In a forklift mast, a plunger lifts each rail of the middle stage by pushing up under a cross plate welded to the rail's front. The corner above that plate needs stiffening.

- Datum: the corner where the cross plate's top meets the rail's front face.
- Cross plate: 31.8 mm thick, reaching 113 mm forward, joined to the rail over 50.8 mm of width. It runs on to the other rail, 90 mm wide from front to back.
- The plunger's axis is 82.5 mm forward and 4.8 mm outboard of the rail's outer edge. Its nut on top measures 46 mm across flats.
- Place across the rail: the gusset's inboard face lies 1 mm inside the rail's inner edge, which leaves 9 mm between its other face and the nut's corners.
- Push: about 14.7 kN per plunger at every high lift with a full load, 18.9 kN at most.
- An oil hose of 16 mm crosses above, its centre 103 mm up and about 78 mm forward.
- Another stage's top plate comes down to 168 mm above the cross plate.
- 60 a year.

Without a gusset the push bends the joint with 18.9 kN x 82.5 mm = 1.56 kN m. On a 50.8 x 31.8 mm section that is about 180 MPa in a weld, and about 140 of it returns at every high lift with a full load. That is too much for fatigue.

A plate standing on edge takes this bending in its own plane. It is 19 mm thick and reaches 140 mm up the rail, where 16 x 125 mm of weld holds it. Taken alone, this weld's section modulus of 16 x 125² / 6 = 41,700 mm³ brings the stress to 37 MPa. The plunger's axis is 45 mm outboard of the plate's middle, so another 18.9 kN x 45 mm = 0.85 kN m is left to the cross plate. On its 90 x 31.8 mm section that is about 56 MPa, with the gusset's weld on the side in compression.

It runs 105 mm forward, past the plunger's axis. The long edge slopes, because a full rectangle would stand in the way of the hose; this shape stays more than 20 mm away from it. Both tips end in 12 mm flats, so the welds don't finish on a sharp point.

Plasma-cut S355 matches the rail. Inboard of the plate only 1 mm of rail face is left, too little for a fillet, so the upright edge is bevelled 8 mm at 45° and the weld lies within the plate's own thickness. Both sides are bevelled, so that one part fits either rail. A square corner would sit on the cross plate's own weld, so it is cut off by 15 mm. This leaves the 16 x 125 mm of weld at the rail.

The part in build123d (millimetres):

```python
"""Bridge gusset. The origin is the corner between cross plate and rail; -x runs forward, y up and z across the rail."""

from build123d import *

WALL_T = 19.05
GUSSET = (105, 140)
GUSSET_TOE = 12
GUSSET_SNIPE = 15  # clears the weld between cross plate and rail
GUSSET_BEVEL = 8  # at 45 degrees, for the weld to the rail


def rounded(corners):
    """A closed outline through (x, y) or (x, y, radius)."""
    with BuildSketch() as outline:
        with BuildLine():
            FilletPolyline([c[:2] for c in corners], radius=[c[2] if len(c) > 2 else 0 for c in corners], close=True)
        make_face()
    return outline.sketch


def prism(sketch, low, high, plane=Plane.XY, mode=Mode.ADD):
    """Extrudes a sketch between two levels of a plane."""
    extrude(plane.offset(low) * sketch, amount=high - low, dir=plane.z_dir, mode=mode)


length, high = GUSSET
with BuildPart() as gusset:
    prism(rounded([(0, GUSSET_SNIPE), (0, high), (-GUSSET_TOE, high), (-length, GUSSET_TOE), (-length, 0), (-GUSSET_SNIPE, 0)]), 0, WALL_T)
    chamfer(gusset.edges().filter_by(Axis.Y).group_by(Axis.X)[-1], GUSSET_BEVEL)  # both sides of the upright edge

result = gusset.part
```
